This bracket joins a landing leg's side plate to the hub of a camera aircraft. Use two datums: x outward from the craft's centre, and depth below the hub's flat underside.

Two M3 screws come down through the hub at x = 98 and 140 and stand out 11 mm. They lie in the middle of a 6 mm thick web above, which spans x = 92 to 146. The leg plate lies flat against the bracket's side. It has two M4 holes, at x = 114.7, depth 33.9, and at x = 148.9, depth 79.7. A payload rail passes inboard, so stay outside x = 85.

In a hard landing the skid pushes up with 191 N per bracket, at x = 298. The craft must stay light. Yearly need: 400, four to a craft.

The landing load acts far outboard and tries to lever the bracket off the hub. If it pivots on its outer top edge at x = 146, the inner screw must hold about 191 × 152 / 48 = 605 N. Holes tapped 12 mm deep into the top edge take the full 11 mm of each screw.

I mill it from 6061 at 6 mm, the web's thickness. That leaves 1.5 mm beside each thread and puts the bracket straight under the web. Its top edge spans the same 92 to 146.

The outline narrows down and outward to follow the two leg bolts. Two windows take out weight. The upper one leaves a 12 mm strip on each side, centred on a screw, so the pull runs straight into the inner thread, and the push straight up into the hub under the web. The lower one leaves side members about 7.6 mm wide. The outline's corners below the top edge are rounded to 8 mm.

The part in FreeCAD (millimetres):

```python
"""Leg bracket. x runs outward from the craft's centre; y is the height over the ground, with the hub's underside at 440.5, so depth is 440.5 - y; z is the thickness."""

import math

import FreeCAD as App
import Part
from FreeCAD import Vector

HUB_T = 1.5
M4_CLEAR = 4.5
BLOCK_T = 6  # milled brackets, webs and clamps
BRACKET_THREAD = 12
BOOM_Z = 460
HUB_GAP = 36
HUB_FLOOR = BOOM_Z - HUB_GAP / 2
HUB_BOTTOM = HUB_FLOOR - HUB_T
WEB_BOLT_X = (98, 140)
SKID_X = 298
SKID_Z = 16
LEG_TOP, LEG_KNEE, LEG_FOOT = (112, 410), (205, 270), (SKID_X, SKID_Z)
LEG_BOLT_AT = (0.01, 0.14)
BRACKET = ((92, HUB_BOTTOM), (92, 406), (138, 340), (166, 360), (146, 398), (146, HUB_BOTTOM))
BRACKET_WINDOWS = (((104, 434), (104, 417), (134, 417), (134, 434)), ((114, 388), (134, 359), (150, 374), (137, 400), (127, 400)))
Y = Vector(0, 1, 0)


def rounded(points, radius, sharp=()):
    """A polygon with round corners, save for the sharp ones."""
    corners = []
    for i, point in enumerate(points):
        at = Vector(*point, 0)
        if point in sharp:
            corners.append((at, None, at))
            continue
        back = (Vector(*points[i - 1], 0) - at).normalize()
        on = (Vector(*points[(i + 1) % len(points)], 0) - at).normalize()
        half = back.getAngle(on) / 2
        reach = radius / math.tan(half)
        middle = at + (back + on).normalize() * (radius / math.sin(half) - radius)
        corners.append((at + back * reach, middle, at + on * reach))

    edges = []
    for i, (start, middle, end) in enumerate(corners):
        if middle is not None:
            edges.append(Part.Arc(start, middle, end).toShape())
        edges.append(Part.LineSegment(end, corners[(i + 1) % len(corners)][0]).toShape())
    return Part.Face(Part.Wire(edges))


def tapped(point, way, depth, d=3, pitch=0.5):
    """The room of a blind tapped hole that opens at point towards way: thread, run-out and drill point."""
    core, end = (d - pitch) / 2, depth + 3 * pitch
    down = way * -1
    thread = Part.makeCylinder(d / 2, depth, point, down)
    drill = Part.makeCylinder(core, end, point, down)
    tip = Part.makeCone(core, 0, 0.6 * core, point + down * end, down)
    return thread.fuse([drill, tip]).removeSplitter()


LEG_LINE = Part.Arc(*(Vector(*p, 0) for p in (LEG_TOP, LEG_KNEE, LEG_FOOT)))
LEG_SPAN = LEG_LINE.LastParameter - LEG_LINE.FirstParameter
LEG_BOLTS = [LEG_LINE.value(LEG_LINE.FirstParameter + share * LEG_SPAN) for share in LEG_BOLT_AT]

thickness = Vector(0, 0, BLOCK_T)
bracket = rounded(BRACKET, 8, sharp=(BRACKET[0], BRACKET[-1])).extrude(thickness)
for bolt in LEG_BOLTS:
    bracket = bracket.cut(Part.makeCylinder(M4_CLEAR / 2, BLOCK_T, bolt))
for window in BRACKET_WINDOWS:
    bracket = bracket.cut(rounded(window, 4).extrude(thickness))
for x in WEB_BOLT_X:
    bracket = bracket.cut(tapped(Vector(x, HUB_BOTTOM, BLOCK_T / 2), Y, BRACKET_THREAD))

result = bracket
Part.show(result)
```
